This layer carries a servo's gears and cools its motor; 3,000 a year. Heights h start at the bottom, x at mid-length.

Cover below h 5.6, top case above 14.7: outline 40.5 x 20.5 mm, inside 38.1 x 18.1, four 1.7 mm screws on 36 x 16.

Motor, 17 mm: x -10.35, face h 13.8, two M1.6 screws at radius 5.5, ±120°.

Gear pins, 2 mm: feet h 10.6 (x -0.75) and 16.75 (x -10.35, inside an 8 mm hub). A 16 mm wheel on the first, h 14.95 to 15.85, slides in sideways to the 4.4 mm motor pinion.

Output, x 10.25: 4 mm bearing bore, h 16.2 to 18.7, 120 N; 11 mm potentiometer, face h 12.9, M1.6 screw x 3.05; 1.5 mm stop peg, at radius 5.9, foot h 16.4, 136 N at ±90°.

Room for the board and the cover's lips: x -3.5 to 15.7, 18.4 wide, and 11.2 to x 19.1; top h 7.5.

Heat and true pin positions call for metal: 6061-T6, milled from bar in two set-ups and anodised. The motor sits in a 17.05 mm bore under a 0.9 mm deck.

The centre pin stands so close to the motor that the wall between them would be under 0.1 mm. I cut it away, and below the deck the seat wraps three quarters of the pin.

The outer pin stands in a 7.4 mm tower over the motor. A window 1.5 mm high lets the wheel reach the motor pinion. The locating rims for the top case are interrupted, so the wheel can slide in.

The bearing rides on a 3.99 mm post, bored 2.3 mm for the potentiometer's shaft. Each stop lug is 2 mm thick and 3.7 mm long. The peg's 136 N acts about 2.2 mm up and bends it to about 120 MPa averaged over the lug, against a yield near 270 MPa.

The part in CadQuery (millimetres):

```python
"""Middle case."""

import math
import cadquery as cq

CASE_L, CASE_W, CASE_R = 40.5, 20.5, 1.5
WALL = 1.2
SEAM_H = 5.6
DECK_H = 14.7
SCREW_X, SCREW_Y = 18, 8
SCREW_CLEAR_D = 1.9
REGISTER_PLAY = 0.05
TOP_BOSS_R = 2.1
ROOM_R = 0.6
MODULE_1 = 0.3
PINION_1 = 12
WHEEL_1 = 52
MODULE_4 = 0.5
PINION_4 = 12
WHEEL_4 = 32
OUTPUT_X = CASE_L / 2 - 10
CENTRE_X = OUTPUT_X - MODULE_4 * (PINION_4 + WHEEL_4) / 2
MOTOR_X = CENTRE_X - MODULE_1 * (PINION_1 + WHEEL_1) / 2  # the outer pin stands on the same axis
EDGE, BORE_EDGE = 0.15, 0.1  # chamfers on the case's edges, and at the mouths of the pin seats
PIN_D = 2
CENTRE_PIN_H, OUTER_PIN_H, PIN_PILOT_D = 10.6, 16.75, 1.7  # each pin stands on the step of its seat
LOWER_BEARING = (4, 9, 2.5)
LOWER_BEARING_H = 16.2
SLIP = 0.01
PEG_D = 1.5
REBATE_X0, REBATE_X1, REBATE_X2, REBATE_Y, TONGUE_Y, REBATE_H = -3.5, 15.7, 19.1, 9.2, 5.6, 7.5
POCKET_Y, POCKET_R, POCKET_H = 8.5, 1.6, 11.5
PIN_BOSS_D, PIN_BOSS_H, WELL_X, WELL_L, WELL_W = 3.6, 10.1, CENTRE_X - 0.75, 3.4, 8  # under the deck the centre pin's seat runs on beside the motor, and wraps three quarters of the pin
MOTOR_BORE_D, PINION_ROOM_D, PINION_ROOM_H = 17.05, 4.9, 16.35
TOWER_D, TOWER_H, WINDOW_X, WINDOW_T = 7.4, 19.1, MOTOR_X + 1.3, 1.5
POST_FOOT_D, POST_H, POST_BORE_D = 5.2, 18.6, 2.3
RIM_T, RIM_RISE, RIM_END_X, CUTTER_R = 0.8, 0.8, -9.5, 1.05
LUG_T, LUG_Y, LUG_H = 2, 5.3, 17.45
LEAD_IN = 0.3
MOTOR_FACE_H = 13.8
MOTOR_HOLE_R = 5.5
MOTOR_SCREW_ANGLES = (120, 240)
SMALL_SCREW_D = 1.6
SMALL_CLEAR_D = 1.8
POT_W = 11
POT_R = 1.6
POT_FACE_H = 12.9
POT_PLAY = 0.1
POT_BUSH_D = 4
POT_BUSH_L = 0.8
POT_LUG_X = -7.2
SCREWS = [(sx * SCREW_X, sy * SCREW_Y) for sx in (-1, 1) for sy in (-1, 1)]
MOTOR_SCREWS = [(MOTOR_X + MOTOR_HOLE_R * math.cos(math.radians(a)), MOTOR_HOLE_R * math.sin(math.radians(a))) for a in MOTOR_SCREW_ANGLES]


def level(h):
    return cq.Workplane("XY", origin=(0, 0, h))


def cylinder(x, d, h0, h1):
    """A cylinder on the case's centre line, from height h0 to h1."""
    return level(h0).center(x, 0).circle(d / 2).extrude(h1 - h0)


def rounded_block(x, length, width, r, h0, h1):
    """A block on the case's centre line with rounded corners, from height h0 to h1."""
    return level(h0).center(x, 0).rect(length, width).extrude(h1 - h0).edges("|Z").fillet(r)


def corners(r):
    """The four corners of the case, each rounded about its screw."""
    return (
        level(DECK_H)
        .rarray(2 * (SCREW_X + r), 2 * (SCREW_Y + r), 2, 2)
        .rect(4 * r, 4 * r)
        .extrude(RIM_RISE)
        .edges("|Z")
        .fillet(r)
    )


def room(boss_r, corner_r, inset=0):
    """Inside of a case shell, with a boss round each screw."""
    x, y = CASE_L / 2 - WALL - inset, CASE_W / 2 - WALL - inset
    return (
        level(DECK_H)
        .rect(2 * x, 2 * y)
        .extrude(RIM_RISE)
        .cut(corners(boss_r + inset))
        .edges("|Z")
        .filter(lambda e: abs(e.Center().x) > x - 0.001 or abs(e.Center().y) > y - 0.001)
        .fillet(corner_r)
    )


def bay(half_width, h):
    """The room of the electronics, which narrows between the screws at the +x end."""
    x0, x1, x2, y1, y2 = REBATE_X0, REBATE_X1, REBATE_X2, half_width, TONGUE_Y

    def inner(e):
        return abs(e.Center().x - x1) < 0.01 and abs(e.Center().y) < y2 + 0.01

    return (
        level(SEAM_H)
        .polyline([(x0, -y1), (x1, -y1), (x1, -y2), (x2, -y2), (x2, y2), (x1, y2), (x1, y1), (x0, y1)])
        .close()
        .extrude(h - SEAM_H)
        .edges("|Z")
        .filter(lambda e: not inner(e))
        .fillet(POCKET_R)
        .edges("|Z")
        .filter(inner)
        .fillet(CUTTER_R)
    )


def deck_rims():
    """The two rims on the deck that locate the top case."""
    inset = REGISTER_PLAY + RIM_T
    x, y, r = CASE_L / 2 - WALL - inset, CASE_W / 2 - WALL - inset, TOP_BOSS_R + inset
    # where the circle round a screw meets the walls, and its middle
    ax = SCREW_X - math.sqrt(r**2 - (y - SCREW_Y) ** 2)
    ay = SCREW_Y - math.sqrt(r**2 - (x - SCREW_X) ** 2)
    mx, my = SCREW_X - r * math.sqrt(0.5), SCREW_Y - r * math.sqrt(0.5)
    inside = (
        level(DECK_H)
        .moveTo(-ax, y)
        .lineTo(ax, y)
        .threePointArc((mx, my), (x, ay))
        .lineTo(x, -ay)
        .threePointArc((mx, -my), (ax, -y))
        .lineTo(-ax, -y)
        .threePointArc((-mx, -my), (-x, -ay))
        .lineTo(-x, ay)
        .threePointArc((-mx, my), (-ax, y))
        .close()
        .extrude(RIM_RISE)
        .edges("|Z")
        .fillet(CUTTER_R)
    )
    gap = (
        level(DECK_H)
        .moveTo(RIM_END_X, 0)
        .rect(OUTPUT_X - PEG_D / 2 - LUG_T - RIM_END_X, CASE_W, centered=(False, True))
        .extrude(RIM_RISE)
    )
    return room(TOP_BOSS_R, ROOM_R, REGISTER_PLAY).cut(inside).cut(gap)


def stop_lugs(height):
    """The two lugs that the peg meets, a quarter turn to each side of neutral."""
    length = CASE_W / 2 - WALL - REGISTER_PLAY - LUG_Y
    return (
        level(DECK_H)
        .pushPoints([(OUTPUT_X - PEG_D / 2 - LUG_T / 2, s * (LUG_Y + length / 2)) for s in (-1, 1)])
        .rect(LUG_T, length)
        .extrude(height)
    )


def deck_relief():
    """Rims and lugs as one outline, with the cutter's radius where they meet."""
    x, y = OUTPUT_X - PEG_D / 2, CASE_W / 2 - WALL - REGISTER_PLAY - RIM_T
    return (
        deck_rims()
        .union(stop_lugs(RIM_RISE))
        .edges("|Z")
        .filter(lambda e: abs(e.Center().x - x) < 0.01 and abs(abs(e.Center().y) - y) < 0.01)
        .fillet(CUTTER_R)
    )


case = rounded_block(0, CASE_L, CASE_W, CASE_R, SEAM_H, DECK_H).faces("|Z").edges().chamfer(EDGE)

# gear deck: rims, stop lugs, the tower of the outer pin and the post of the lower bearing
window = (
    level(DECK_H)
    .moveTo(WINDOW_X, 0)
    .rect(TOWER_D / 2, TOWER_D, centered=(False, True))
    .extrude(WINDOW_T)
)
post = cylinder(OUTPUT_X, LOWER_BEARING[0] - SLIP, DECK_H, POST_H).faces(">Z").chamfer(LEAD_IN)
case = (
    case.union(deck_relief())
    .union(stop_lugs(LUG_H - DECK_H))
    .union(cylinder(MOTOR_X, TOWER_D, DECK_H, TOWER_H))
    .union(cylinder(OUTPUT_X, POST_FOOT_D, DECK_H, LOWER_BEARING_H))
    .union(post)
    .cut(window)
)

# rooms of the board, the potentiometer and the motor
case = (
    case.cut(bay(REBATE_Y, REBATE_H))
    .cut(bay(POCKET_Y, POCKET_H))
    .union(cylinder(CENTRE_X, PIN_BOSS_D, PIN_BOSS_H, POCKET_H))
    # the relief between the motor and the centre pin, where the wall would be a foil
    .cut(rounded_block(WELL_X - WELL_L / 2, WELL_L, WELL_W, POCKET_R, PIN_BOSS_H, MOTOR_FACE_H))
    .cut(rounded_block(OUTPUT_X, POT_W + POT_PLAY, POT_W + POT_PLAY, POT_R, POCKET_H, POT_FACE_H + POT_PLAY))
    .cut(cylinder(MOTOR_X, MOTOR_BORE_D, SEAM_H, MOTOR_FACE_H))
    .cut(cq.Solid.makeCone(MOTOR_BORE_D / 2 + LEAD_IN, MOTOR_BORE_D / 2, LEAD_IN, cq.Vector(MOTOR_X, 0, SEAM_H)))
    .cut(cylinder(MOTOR_X, PINION_ROOM_D, SEAM_H, PINION_ROOM_H))
    .cut(cylinder(OUTPUT_X, POT_BUSH_D + POT_PLAY, SEAM_H, POT_FACE_H + POT_BUSH_L + 2 * POT_PLAY))
)

# holes
for x, mouth_h, step_h in ((CENTRE_X, DECK_H, CENTRE_PIN_H), (MOTOR_X, TOWER_H, OUTER_PIN_H)):
    case = case.cut(cylinder(x, PIN_D, step_h, mouth_h)).cut(
        cq.Solid.makeCone(PIN_D / 2, PIN_D / 2 + BORE_EDGE, BORE_EDGE, cq.Vector(x, 0, mouth_h - BORE_EDGE))
    )
for places, d in (
    ([(CENTRE_X, 0), (MOTOR_X, 0)], PIN_PILOT_D),
    ([(OUTPUT_X, 0)], POST_BORE_D),
    ([(OUTPUT_X + POT_LUG_X, 0)], SMALL_SCREW_D),
    (MOTOR_SCREWS, SMALL_CLEAR_D),
    (SCREWS, SCREW_CLEAR_D),
):
    case = case.cut(level(0).pushPoints(places).circle(d / 2).extrude(TOWER_H))

result = case
```
